- Task: keeps a wire drive, live at welding voltage, electrically apart from the steel wall that it is mounted on.
- Datum: on the wall's face, y sideways from the welding wire's line, which runs upright, and z up from midway in height between the two screws.
- Drive's base plate: y −40 to 132, z −60 to 84 mm. Between y −12 and 12 a web of the drive, also live, lies against the insulation up to z 84.5.
- Two M8 screws at (50, −35) and (120, 35) come through the 4 mm wall. Each sits in an insulating bush with an 11 mm shank that stands 2 mm out of the wall toward the drive.
- The drive weighs 2.8 kg and shakes with the cart.
- Metal dust and damp settle on the edges, so there must be a surface path of at least 5 mm from drive to wall there.
- 300 needed each year.

Dust on the rim, not breakdown through the sheet, is the likely way for current to cross. The plate is therefore larger than the drive's base: it stands out 3 mm on every side. With 3 mm of thickness the surface path over the rim is 6 mm, and 5.5 mm above the drive's web, which reaches 0.5 mm past the base.

That makes it 178 × 150 mm, with 3 mm corners. Acetal takes up little water, so damp changes it little, and 3 mm sheet can be laser-cut to shape with its holes in one pass. No tool is needed for 300 a year.

The two holes are 11.6 mm, 0.6 mm over the bush's shank. Each shank enters the plate by 2 mm, so the wall's edge never faces a bare screw. The screws clamp the sheet flat over a wide area, and the 2.8 kg drive loads it only lightly.

The model, in CadQuery:

```python
"""Insulating plate. Here x is the brief's y (sideways) and y its z (up), from the same zero; z = 0 lies on the wall, and the thickness runs toward the drive."""

import cadquery as cq

INSULATOR_T = 3
MARGIN = 3
DRIVE_BUSH_SHANK = 11  # an insulating bush: its shank
BUSH_PLAY = 0.6
MOUNT_PITCH = 70
DRIVE_MOUNT = 85
DRIVE_PLATE = (-40, 132, -60, 84)

MOUNT_SPOTS = [(DRIVE_MOUNT + s * MOUNT_PITCH / 2, s * MOUNT_PITCH / 2) for s in (-1, 1)]


def insulator_outline():
    """The wire drive is live."""
    near, far, low, high = DRIVE_PLATE
    return (
        cq.Sketch()
        .push([((near + far) / 2, (low + high) / 2)])
        .rect(far - near + 2 * MARGIN, high - low + 2 * MARGIN)
        .reset()
        .vertices()
        .fillet(MARGIN)
        .reset()
        .push(MOUNT_SPOTS)
        .circle((DRIVE_BUSH_SHANK + BUSH_PLAY) / 2, mode="s")
        .reset()
    )


result = cq.Workplane("XY").placeSketch(insulator_outline()).extrude(INSULATOR_T)
```
